- Joins the roll and bend axes of a robot wrist. Datum: their crossing, x forward along roll, y along bend.
- Roll reducer's output at x = −137: Ø114 face, Ø52 × 4 pilot, M5 threads on Ø102, a Ø5 dowel at z = −51.
- Drive shaft along x: bearings Ø52 (−133 to −118) and Ø47 (−41 to −29); only the first locates.
- Bend reducer at y = +32: Ø66 × 4 pilot, eight M5 screws on Ø96, a Ø5 dowel at x = +48.
- Cross shaft along y: two Ø19 bearings between −20 and −43.
- The swinging fork's second bearing, 30 mm bore, at y = −33 to −42; a seal sleeve of 26 mm bore follows, to −48.
- The fork's bridge passes 56 mm from the bend axis. At 140° it comes within 28.5 mm of the xy plane.
- Two Ø20 stop buffers with M6 studs, at x = −66: 5.8 kN, or 380 N m.
- Roll axis's zero gauge: an M8 cartridge along x at y = −63.75, z = 0. It looks back at a notched block on the roll reducer's fixed case.
- Holds gear oil; splashes outside. 300 a year.

Everything here meets at one point, so the bearing seats belong in a single piece. It hangs at the end of a long arm, which calls for aluminium. I sand-cast it in A356 and mill it from the flange and four sides.

The head has a radius of 54 mm, 2 mm inside the bridge's path. Behind it the neck narrows to Ø62, with flats at ±28 mm that clear the fork by 0.5 mm at 140°. Its bore is 47.5 mm, so the flats leave a 4.25 mm wall. Even if the neck took the whole 380 N m, its 13.7 cm³ would see 28 MPa.

The drive shaft's bores run in from the rear: 52 mm, the relief, then 47 mm, where the front bearing floats.

On the far side a trunnion carries the fork's bearing. It steps down to 26 mm for the sleeve, since a seal's lip would wear bare aluminium. Lugs beside the neck hold the buffers. Two of the reducer's threads lie over the shaft bore and are kept to 10 mm, clear of the oil.

The model, in build123d:

```python
"""Wrist body."""

import math
from typing import NamedTuple
from build123d import *

PITCH = {3: 0.5, 4: 0.7, 5: 0.8, 6: 1, 8: 1.25, 10: 1.5, 12: 1.75, 16: 2, 20: 2.5}  # ISO 261, coarse
CLEAR = {3: 3.4, 4: 4.5, 5: 5.5, 6: 6.6, 8: 9, 10: 11, 12: 13.5, 16: 17.5}  # ISO 273, medium
BEARINGS = {"6000": (10, 26, 8), "6005": (25, 47, 12), "6205": (25, 52, 15), "6800": (10, 19, 5), "6806": (30, 42, 7), "6906": (30, 47, 9), "6910": (50, 72, 12)}  # ISO 15
SLIP = 0.04  # a pilot is so much under its nominal size
SNUG = 0.01  # a bearing's ring that turns under its load is so tight: m5, N7; the bearings have the wider clearance C3
CLOSE = 0.02  # H7: the seats of outer rings that slide in are so much over their size
LEAD_IN = 0.5
X, Y, Z = Vector(1, 0, 0), Vector(0, 1, 0), Vector(0, 0, 1)


class Holes(NamedTuple):
    """Like holes in a face, whose z points out of the metal. kind: drill, tap or ream. sunk: a counterbore's diameter and depth."""

    face: Plane
    at: list
    d: float
    depth: float
    kind: str = "drill"
    through: bool = False
    sunk: tuple = (0, 0)


class Seat(NamedTuple):
    """A bore with a flat floor and a lead-in, at the origin of a face."""

    face: Plane
    d: float
    depth: float
    lead: float = LEAD_IN


class Buffer(NamedTuple):
    """A round buffer on a stud."""

    d: float
    length: float
    stud: int


def face(origin, out, x=None):
    """The plane at origin that looks along out."""
    return Plane(origin, x_dir=x or (Y if abs(out.X) > 0.9 else X), z_dir=out)


def polar(r, angle):
    return r * math.cos(math.radians(angle)), r * math.sin(math.radians(angle))


def ring(d, count, start=None):
    """Evenly spaced points on a pitch circle; they straddle the x axis unless start is given."""
    return [polar(d / 2, (180 / count if start is None else start) + k * 360 / count) for k in range(count)]


def tapped(on, at, size, depth, through=False):
    return Holes(on, at, size, depth, "tap", through)


def cleared(on, at, size, depth, sunk=(0, 0)):
    return Holes(on, at, CLEAR[size], depth, "drill", True, sunk)


def dowel_seats(on, at, pin, through=0):
    """Reamed holes into which dowels are pressed by half their length."""
    return Holes(on, at, pin[0] - 0.02, through or pin[1] / 2, "ream", bool(through))


def milled(pilot):
    """The seat of a pilot, with room for the scatter of milling round."""
    return pilot + (0.12 if pilot > 100 else 0.06)


MIDDLE = [(0, 0)]
DOG_DOWEL, ARM_DOWEL, WRIST_DOWEL, SMALL_DOWEL, LONG_DOWEL = DOWELS = (16, 40), (6, 20), (5, 16), (4, 10), (4, 28)  # ISO 2338
WRIST_PLUG = 8
STOP_DRAFT = 1.5
GAUGE_THREAD = 8
A4_CASE_CIRCLE = 132
HOLDER_RADIUS, HOLDER_SPREAD = polar(A4_CASE_CIRCLE / 2, 15)  # the zero gauge stands at this radius, over a notched block that two of the reducer case's screws hold
A4_OUTPUT_AT = -137
A4_OUTPUT_SCREWS = [at for at in ring(102, 16) if abs(at[0]) > 40]  # those that a driver reaches past the head
BODY_FLANGE_D, BODY_FLANGE_TO, BODY_CONE_D, NECK_D, NECK_FROM = 114, -126, 82, 62, -103
GAUGE_EAR = 18  # the roll axis's gauge sits in an ear of the wrist body, out of the fork's way, and looks back at a notched block on the reducer's case
A4_GAUGE = tapped(face((BODY_FLANGE_TO, -HOLDER_RADIUS, 0), X), MIDDLE, GAUGE_THREAD, BODY_FLANGE_TO - A4_OUTPUT_AT, True)
HEAD_R, HEAD_HALF, HEAD_SMALL_R, TRUNNION_TO = 54, 32, 40, 48
TRUNNION_D = BEARINGS["6906"][0] + SNUG
BODY_FACE, HEAD_FACE = face((A4_OUTPUT_AT, 0, 0), -X), face((0, HEAD_HALF, 0), Y)
WAVE_PILOT = 4
PINION_BEARINGS_AT, RELIEF_TO = (29, 118), 44
MITRE_BEARINGS_AT = (20, 38)
MITRE_SEAT_TO = MITRE_BEARINGS_AT[1] + BEARINGS["6800"][2]
BODY_SEATS = [  # the pinion's locating bearing, the relief between the two, and the one that floats
    Seat(BODY_FACE, BEARINGS["6205"][1] + CLOSE, -A4_OUTPUT_AT - PINION_BEARINGS_AT[1]),
    Seat(face((-PINION_BEARINGS_AT[1], 0, 0), -X), 47.5, PINION_BEARINGS_AT[1] - RELIEF_TO, 0),
    Seat(face((-RELIEF_TO, 0, 0), -X), BEARINGS["6005"][1] + CLOSE, RELIEF_TO - 14, 0),
]
BODY_HOLES = cleared(face((BODY_FLANGE_TO, 0, 0), X), A4_OUTPUT_SCREWS, 5, BODY_FLANGE_TO - A4_OUTPUT_AT)
BODY_DOWEL = dowel_seats(BODY_FACE, [(0, 51)], WRIST_DOWEL, BODY_HOLES.depth)
A5_CASE_CIRCLE = 96
A5_CASE_SCREWS = ring(A5_CASE_CIRCLE, 8)
A5_PILOT = 66


def mitre_seats(x, through):
    """The seat of a mitre gear's two bearings, and the hole behind it."""
    return [Seat(face((x, -MITRE_BEARINGS_AT[0], 0), Y), BEARINGS["6800"][1] + CLOSE, MITRE_SEAT_TO - MITRE_BEARINGS_AT[0]), Seat(face((x, -MITRE_SEAT_TO, 0), Y), 17, through - MITRE_SEAT_TO, 0)]


HEAD_SEATS = [Seat(HEAD_FACE, milled(A5_PILOT), WAVE_PILOT + 0.5), Seat(HEAD_FACE, 50, HEAD_HALF + MITRE_BEARINGS_AT[0], 0), *mitre_seats(0, TRUNNION_TO)]
HEAD_HOLES, HEAD_DOWEL = tapped(HEAD_FACE, A5_CASE_SCREWS[:3] + A5_CASE_SCREWS[5:], 5, 14.5), dowel_seats(HEAD_FACE, ring(A5_CASE_CIRCLE, 1, 0), WRIST_DOWEL)
HEAD_SHORT_HOLES = tapped(HEAD_FACE, A5_CASE_SCREWS[3:5], 5, 10)  # these two lie over the pinion's bore, and end short of its oil
PLUG_SUNK = (14, 3)
HEAD_PLUGS = [Holes(face((0, 18, way * HEAD_R), Z * way), MIDDLE, WRIST_PLUG, 30, "tap", True, PLUG_SUNK) for way in (1, -1)]
NECK_FLAT = 28
NECK_FLAT_FROM = -107
NECK_BUFFER = Buffer(20, 25, 6)
NECK_LUG = (36, 20, 16)
NECK_LUG_AT = (-66, 35)
NECK_SEAT = 14
NECK_SUNK = (22, 8)
NECK_THREADS = [Holes(face((*NECK_LUG_AT, way * (NECK_SEAT + NECK_SUNK[1])), Z * way), MIDDLE, NECK_BUFFER.stud, NECK_SEAT + NECK_SUNK[1], "tap", True, NECK_SUNK) for way in (1, -1)]
CHEEK_IN = 33
TRUNNION_STEP, TRUNNION_END = CHEEK_IN + BEARINGS["6906"][2], 26  # behind its bearing the trunnion carries a hard, ground sleeve for the seal


def outline(corners):
    """A polygon through (x, y), or (x, y, radius) where the corner is rounded."""
    with BuildSketch() as sketch:
        with BuildLine():
            Polyline(*[c[:2] for c in corners], close=True)
        make_face()
        for c in corners:
            if len(c) > 2:
                fillet(sketch.vertices().sort_by_distance((*c[:2], 0))[0], c[2])
    return sketch.sketch


def wrap(circles, grow=0):
    """A band drawn anticlockwise round circles (x, y, r): for each, its centre and the start, middle and end of its arc."""
    leaves = [math.degrees(math.atan2(b[1] - a[1], b[0] - a[0]) - math.acos((a[2] - b[2]) / math.dist(a[:2], b[:2]))) for a, b in zip(circles, circles[1:] + circles[:1])]
    arcs = []
    for (x, y, r), start, end in zip(circles, leaves[-1:] + leaves, leaves):
        spots = [polar(r + grow, start + share * ((end - start) % 360)) for share in (0, 0.5, 1)]
        arcs.append([(x, y), *[(x + u, y + v) for u, v in spots]])
    return arcs


def hull(circles, grow=0):
    """The face inside such a band."""
    arcs = wrap(circles, grow)
    with BuildSketch() as sketch:
        with BuildLine():
            for arc, following in zip(arcs, arcs[1:] + arcs[:1]):
                ThreePointArc(*arc[1:])
                Line(arc[3], following[1])
        make_face()
    return sketch.sketch


def oblong(length, width, radius=0):
    """A rectangle with round corners; a slot if the radius is half its width."""
    with BuildSketch() as sketch:
        if radius == width / 2:
            SlotOverall(length, width)
        elif radius:
            RectangleRounded(length, width, radius)
        else:
            Rectangle(length, width)
    return sketch.sketch


def prism(sketch, z0, z1, on=Plane.XY, mode=Mode.ADD, taper=0):
    """Extrudes a sketch from z0 to z1 over a face."""
    extrude(on.offset(z0) * sketch, abs(z1 - z0), dir=on.z_dir * math.copysign(1, z1 - z0), taper=taper, mode=mode)


def turned(profile, on=Plane.XY, mode=Mode.ADD):
    """Revolves a half section of (radius, z) about a face's z."""
    revolve(face(on.origin, -on.y_dir, on.x_dir) * outline(profile), Axis(on.origin, on.z_dir), mode=mode)


def pad(size, radius, height, on, draft=2, mode=Mode.ADD):
    """A cast pad whose top is the given face; it widens toward its foot."""
    grow = height * math.tan(math.radians(draft))
    loft([on * oblong(*size, radius), on.offset(-height) * oblong(size[0] + 2 * grow, size[1] + 2 * grow, radius + grow)], ruled=True, mode=mode)


def pilot_drill(holes):
    """Diameter and full depth of the drill that goes first."""
    if holes.kind == "tap":
        return round(holes.d - PITCH[holes.d], 1), holes.depth + (0 if holes.through else 3 * PITCH[holes.d])
    if holes.kind == "ream":
        return round(holes.d) - (0.15 if holes.d < 8 else 0.25), holes.depth + (0 if holes.through else 1)
    return holes.d, holes.depth


def drill(*patterns):
    """Cuts holes; blind ones end in the drill's point."""
    tools = []
    for holes in patterns:
        (core, deep), (wide, sunk), r = pilot_drill(holes), holes.sunk, holes.d / 2
        mouth = [(0, 1), (wide / 2, 1), (wide / 2, -sunk), (r, -sunk)] if sunk else [(0, 1), (r, 1)]
        wall = [(r, -holes.depth), (core / 2, -holes.depth), (core / 2, -deep)] if deep > holes.depth and r - core / 2 > 0.1 else [(r, -deep)]
        with BuildPart() as tool:
            turned([*mouth, *wall, (0, -deep - (0 if holes.through else 0.3 * core))])
        tools += [holes.face.location * Pos(*at) * tool.part for at in holes.at]
    add(tools, mode=Mode.SUBTRACT)


def bore(*seats):
    for on, d, depth, lead in seats:
        mouth = [(d / 2 + lead, 0), (d / 2, -lead)] if lead else [(d / 2, 0)]
        turned([(0, 0), *mouth, (d / 2, -depth), (0, -depth)], on, Mode.SUBTRACT)


def flange_sketch():
    """The wrist body's flange, with the ear for its gauge toward the sketch's -x, which is the part's -y."""
    with BuildSketch() as sketch:
        Circle(BODY_FLANGE_D / 2)
        add(hull([(0, 0, BODY_FLANGE_D / 2 - GAUGE_EAR), (-HOLDER_RADIUS, 0, GAUGE_EAR / 2)]))
    return sketch.sketch


def wrist_body_casting():
    trunnion, end = TRUNNION_D / 2, (TRUNNION_END - SLIP) / 2
    with BuildPart() as part:
        turned([(0, BODY_FLANGE_TO), (BODY_CONE_D / 2, BODY_FLANGE_TO), (BODY_CONE_D / 2, BODY_FLANGE_TO + 3), (NECK_D / 2, NECK_FROM, 20), (NECK_D / 2, -20), (0, -20)], face((0, 0, 0), X, Z))
        for way in (1, -1):
            prism(outline([(BODY_FLANGE_TO + 3, way * (BODY_CONE_D + 1) / 2), (NECK_FLAT_FROM, way * NECK_FLAT, 10), (0, way * NECK_FLAT), (0, way * BODY_CONE_D)]), -NECK_D, NECK_D, Plane.XZ, Mode.SUBTRACT)
        prism(flange_sketch(), -BODY_HOLES.depth, 0, BODY_FACE)
        for way in (1, -1):
            pad(NECK_LUG[:2], NECK_LUG[1] / 2, NECK_LUG[2], face((NECK_LUG_AT[0], NECK_LUG_AT[1] - (NECK_LUG[0] - NECK_LUG[1]) / 2, way * NECK_LUG[2]), Z * way, Y), STOP_DRAFT)
        turned([
            (0, HEAD_HALF), (HEAD_R, HEAD_HALF), (HEAD_R, 12, 20), (HEAD_SMALL_R, -HEAD_HALF, 5), (trunnion + 2.5, -HEAD_HALF), (trunnion + 2.5, -CHEEK_IN),
            (trunnion, -CHEEK_IN), (trunnion, LEAD_IN - TRUNNION_STEP), (trunnion - LEAD_IN, -TRUNNION_STEP), (end, -TRUNNION_STEP), (end, LEAD_IN - TRUNNION_TO), (end - LEAD_IN, -TRUNNION_TO), (0, -TRUNNION_TO),
        ], face((0, 0, 0), Y))
    return part.part


with BuildPart() as part:
    add(wrist_body_casting())
    bore(*BODY_SEATS, *HEAD_SEATS)
    drill(BODY_HOLES, BODY_DOWEL, HEAD_HOLES, HEAD_SHORT_HOLES, HEAD_DOWEL, A4_GAUGE, *HEAD_PLUGS, *NECK_THREADS)

result = part.part
```
